This is the rear half of a toy robot's hollow head, which meets the front half in a plane through the neck axis. Heights are from the top of the chest.

- Neck: passes a 16.3 mm opening in a 2 mm wall and must not pull out. A 14 × 1.5 mm O-ring, 8.5 mm below, brakes it. Four thin wires, 0.9 mm across, pass inside.
- The head turns 30 degrees each way. Chest stops, whose nearest corners are 12.9 mm from the axis, are for the front half only.
- Speaker: 28 mm across, facing backward, centre 28.5 mm up, seat 21 mm behind the joint plane.
- Earcups: 6 mm pegs on a sideways axis in the joint plane, 26.5 mm up.
- Headband: tabs 9.6 mm wide enter the sides from 37.9 to 39.8 mm up.
- Three 2.6 mm tapping screws from behind: 18 mm either side at 9 mm up, and central at 50.5 mm.
- It must survive drops. 60,000 a year.

Earcups and headband can be trapped between the two halves, so this half carries half of each of their seats. It is an ABS injection moulding with 2 mm walls. The neck is 3 mm thick, and the pads under the earcups up to 4.5 mm; these may sink a little, which the earcups hide. All its seats open toward the joint plane, and a plain two-part mould forms them.

The half neck has a groove for the O-ring and a flange of 10.5 mm radius. The flange laps the 16.3 mm opening by over 2 mm and passes inside the stops' corners at 12.9 mm. The 10 mm wire bore narrows to 2 mm at the top, which grips the wires: the four make a bundle 2.17 mm across, and the hole squeezes it by 0.17 mm. In a 2.4 mm hole they would lie loose, with 0.23 mm to spare. The front half forms the other side of this hole, and its designer is asked for the same 1 mm radius.

A collar with a bore of just over 28 mm centres the speaker on a ledge. Behind it are 19 holes of about 2.5 mm, small enough to keep fingers off the cone. The screw heads sink into 5.4 mm wells and bear on 2 mm floors, and the front half's bosses enter the wells' mouths and line the halves up.

The part in CadQuery (millimetres):

```python
"""Helmet back. The joint plane is y = 0, with the back toward +y. The top of the chest, from which the brief counts heights, is at z = 286.5."""

import math
import cadquery as cq

SIDES = (1, -1)  # the robot's own left and right, along x
WALL = 2
DRAFT = 0.7
PLAY = 0.15
SEAM = 37  # a round face starts at this angle, clear of the partings
DEEP = 45  # further than any wall stands from its parting
SCREW = (2.6, 8, 4.9, 2.1)
WELL, WELL_BORE, WELL_FLOOR, SPIGOT = 7.8, 5.4, 3, 1
EAR_Z = 313
EAR_X = 30
EAR_PEG = 6
BAND_WIDE = 10
BAND_END = 324.3
NECK_D, NECK_BORE, NECK_SEAT, WIRE_GRIP = 16, 10, 284.2, 2
O_RING, O_RING_Z = (14, 1.5), 278
SPEAKER_D, SPEAKER_Y, SPEAKER_Z = 28, 21, 315
HELMET_SCREWS = ((-18, 0, 295.5), (18, 0, 295.5), (0, 0, 337))

# rows of (z, half width, back, front, fullness)
HELMET = ((287, 23, 23, 23, 2.3), (291, 26, 26, 26, 2.3), (304, 28, 28, 27, 2.3), (318, 29, 29, 27, 2.3), (330, 27, 27, 24, 2.2),
          (339, 20, 20, 17, 2.1), (344, 11, 11, 9, 2), (345.5, 4, 4, 3, 2))


def totals(steps):
    """The distance from the start to each row, from the steps between them."""
    run = [0]
    for step in steps:
        run.append(run[-1] + step)
    return run


def contour(count=160):
    """Fine rows on curves that pass through the given ones and never overshoot them."""
    steps = [math.hypot(b[0] - a[0], max(abs(q - p) for p, q in zip(a[1:4], b[1:4]))) for a, b in zip(HELMET, HELMET[1:])]
    rates = [[(q - p) / h for p, q in zip(a, b)] for a, b, h in zip(HELMET, HELMET[1:], steps)]
    slopes = [rates[0], *([2 * p * q / (p + q) if p * q > 0 else 0 for p, q in zip(a, b)] for a, b in zip(rates, rates[1:])), rates[-1]]
    starts, fine = totals(steps), []
    for s in (starts[-1] * i / count for i in range(count + 1)):
        k = min(sum(start <= s for start in starts), len(steps)) - 1
        t, h = (s - starts[k]) / steps[k], steps[k]
        fine.append([(1 + 2 * t) * (1 - t) ** 2 * a + t * (1 - t) ** 2 * h * p + t * t * (3 - 2 * t) * b + t * t * (t - 1) * h * q
                     for a, b, p, q in zip(HELMET[k], HELMET[k + 1], slopes[k], slopes[k + 1])])
    return fine


SKIN = contour()


def between(rows, keys, key):
    k = min(max(sum(place <= key for place in keys), 1), len(keys) - 1)
    t = min(max((key - keys[k - 1]) / (keys[k] - keys[k - 1]), 0), 1)
    return [a + (b - a) * t for a, b in zip(rows[k - 1], rows[k])]


def row_at(u, inset=0):
    """The row (z, half width, back, fullness) at u of the surface that lies inset below the skin."""
    places = [r[0] for r in SKIN]
    ball = [(between(SKIN, places, u + inset * math.sin(a)), inset * math.cos(a)) for a in (math.radians(k) for k in range(-90, 91, 5))]
    return [u, min(r[1] - d for r, d in ball), min(r[2] - d for r, d in ball), between(SKIN, places, u)[4]]


def arch(row, tilt, sink, lean):
    """Half a section, standing on the parting. Its flanks lean in and its plane tilts, for draft."""
    u, wide, high, n = row
    lean = min(lean * high, 0.3 * wide)
    spot = lambda v, h: cq.Vector(v, h, u + tilt * h)
    turns = [(math.cos(t) ** (2 / n), math.sin(t) ** (2 / n)) for t in (math.pi / 2 * k / 60 for k in range(60))] + [(0, 1)]
    fine = [((wide - lean * s) * c, high * s) for c, s in turns]
    run = totals(math.dist(a, b) for a, b in zip(fine, fine[1:]))
    flank = [between(fine, run, run[-1] * k / 7) for k in range(8)]
    end = wide + lean * sink / high
    points = [spot(-end, -sink), *(spot(-v, h) for v, h in flank[1:]), *(spot(v, h) for v, h in flank[-2:0:-1]), spot(end, -sink)]
    ways = [(spot(lean, high) - spot(0, 0)).normalized() * (points[1] - points[0]).Length,
            (spot(lean, 0) - spot(0, high)).normalized() * (points[-1] - points[-2]).Length]
    curve = cq.Edge.makeSpline(points, tangents=ways, parameters=[float(k) for k in range(len(points))], scale=False)
    return cq.Wire.assembleEdges([curve, cq.Edge.makeLine(points[-1], points[0])])


def half(inset=0, sink=0):
    """The solid back half of the helmet, inset below the skin. It sinks through the parting."""
    first, last = HELMET[0][0] + inset, HELMET[-1][0] - inset
    fine = [row_at(first + (last - first) * (1 - math.cos(math.pi * k / 80)) / 2, inset) for k in range(81)]
    fine = [r for r in fine if 2 * r[1] > 3 and r[2] > 1.5]
    run = totals(math.hypot(b[0] - a[0], max(abs(q - p) for p, q in zip(a[1:3], b[1:3]))) for a, b in zip(fine, fine[1:]))
    count, slope = 18, math.tan(math.radians(1.2))
    rows = [between(fine, run, run[-1] * k / (count - 1)) for k in range(count)]
    tilts = [slope * (1 - 2 * k / (count - 1)) for k in range(count)]
    return cq.Workplane(obj=cq.Solid.makeLoft([arch(row, tilt, sink, 2 * slope) for row, tilt in zip(rows, tilts)]))


def turned(points, places):
    """Solids of revolution along y, from (radius, y) points, one at each place."""
    solid = (cq.Workplane("XY").transformed(rotate=(0, SEAM, 0))
             .polyline(points).close().revolve(360, (0, 0, 0), (0, 1, 0)).val())
    return cq.Workplane("XY").pushPoints(places).eachpoint(lambda place: solid.moved(place), True)


def cone(d, start, length, draft):
    """The profile of a round of diameter d at its foot, which swells by the draft."""
    end = d / 2 + length * math.tan(math.radians(draft))
    return [(0, start), (d / 2, start), (end, start + length), (0, start + length)]


def wedges(x, z, wide, long, depth, draft=DRAFT):
    """A block on each side that has its sizes at its foot, at y = -2, and swells by the draft up to depth."""
    high = depth + 2
    swell = high * math.tan(math.radians(draft))
    return (cq.Workplane("XY").pushPoints([(s * x, -2, z) for s in SIDES])
            .wedge(wide, high, long, -swell, -swell, wide + swell, long + swell, centered=(True, False, True), combine=False))


def polar(r, angle):
    return r * math.cos(math.radians(angle)), r * math.sin(math.radians(angle))


foot = HELMET[0][0]
flange, tail = 10.5, O_RING[0] / 2
neck = (cq.Workplane("XZ")
        .polyline([(0, O_RING_Z - 2.6), (tail + 0.3, O_RING_Z - 2.1), (tail + 0.6, O_RING_Z - 1.05), (tail, O_RING_Z - 1),
                   (tail, O_RING_Z + 1), (tail + 0.6, O_RING_Z + 1.05),
                   (tail + 0.6, NECK_SEAT - 2.5), (flange, NECK_SEAT - 2.1), (flange, NECK_SEAT - 0.4),
                   (NECK_D / 2, NECK_SEAT - 0.1), (NECK_D / 2, foot - 0.4), (10, foot - 0.35), (10, foot + 1), (0, foot + 1)])
        .close().revolve(180, (0, 0, 0), (0, 1, 0)))
ear = (cq.Workplane("XZ", origin=(0, 0, EAR_Z))
       .polyline([(22, 0), (22, 11.2), (EAR_X - 0.8, 11), (EAR_X - 0.4, 10.3), (EAR_X - 0.05, 3), (EAR_X - 0.05, 0)])
       .close().revolve(180, (0, 0, 0), (-1, 0, 0)))
helmet = half().union(neck).union(ear).union(ear.mirror("YZ"))

# the room inside, less the screw wells, the ears' ribs and the speaker seat
r = SPEAKER_D / 2
seat = [(r + 0.2, -2.5), (r + 1.3, -2.5), (r + 1.6, 12), (r - 1.5, 12), (r - 1.3, 0), (r + 0.1, 0)]
room = (half(WALL, 1)
        .cut(turned(cone(WELL, -2, DEEP, DRAFT), HELMET_SCREWS))
        .cut(wedges(28.5, EAR_Z, 5, 11, DEEP))
        .cut(turned(seat, [(0, SPEAKER_Y, SPEAKER_Z)])))
helmet = helmet.cut(room)

# The neck's bore narrows at its top, where it grips the head's wires
bore, grip = NECK_BORE / 2, WIRE_GRIP / 2
helmet = helmet.cut(
    cq.Workplane("YZ")
    .polyline([(0, O_RING_Z - 3), (bore, O_RING_Z - 3), (bore, foot - 0.4), (grip, foot + 0.2), (grip, foot + 4), (0, foot + 4)])
    .close().revolve(360, (0, 0, 0), (0, 1, 0)))

# openings for the earcups' pegs and the headband's tabs
for s in SIDES:
    helmet = helmet.cut(cq.Workplane("YZ", origin=(s * 22, 0, EAR_Z)).circle((EAR_PEG + PLAY) / 2).extrude(s * 9))
helmet = helmet.cut(wedges(26, BAND_END + WALL / 2, 8, WALL + 2 * PLAY, BAND_WIDE / 2 + PLAY, -DRAFT))

# sound holes
grille = [(0, 0), *(polar(4.5, a) for a in range(0, 360, 60)), *(polar(9, a) for a in range(0, 360, 30))]
helmet = helmet.cut(turned(cone(2.3, 0, 12, 1), [(u, SPEAKER_Y, SPEAKER_Z + v) for u, v in grille]))

# screw holes
well, clear = WELL_BORE / 2, SCREW[0] / 2 + 0.1
hole = [(0, -2), (2.7, -2), (2.7, SPIGOT), (clear, SPIGOT), (clear, WELL_FLOOR), (well, WELL_FLOOR), (well + 0.5, DEEP), (0, DEEP)]
helmet = helmet.cut(turned(hole, HELMET_SCREWS))

result = helmet
```
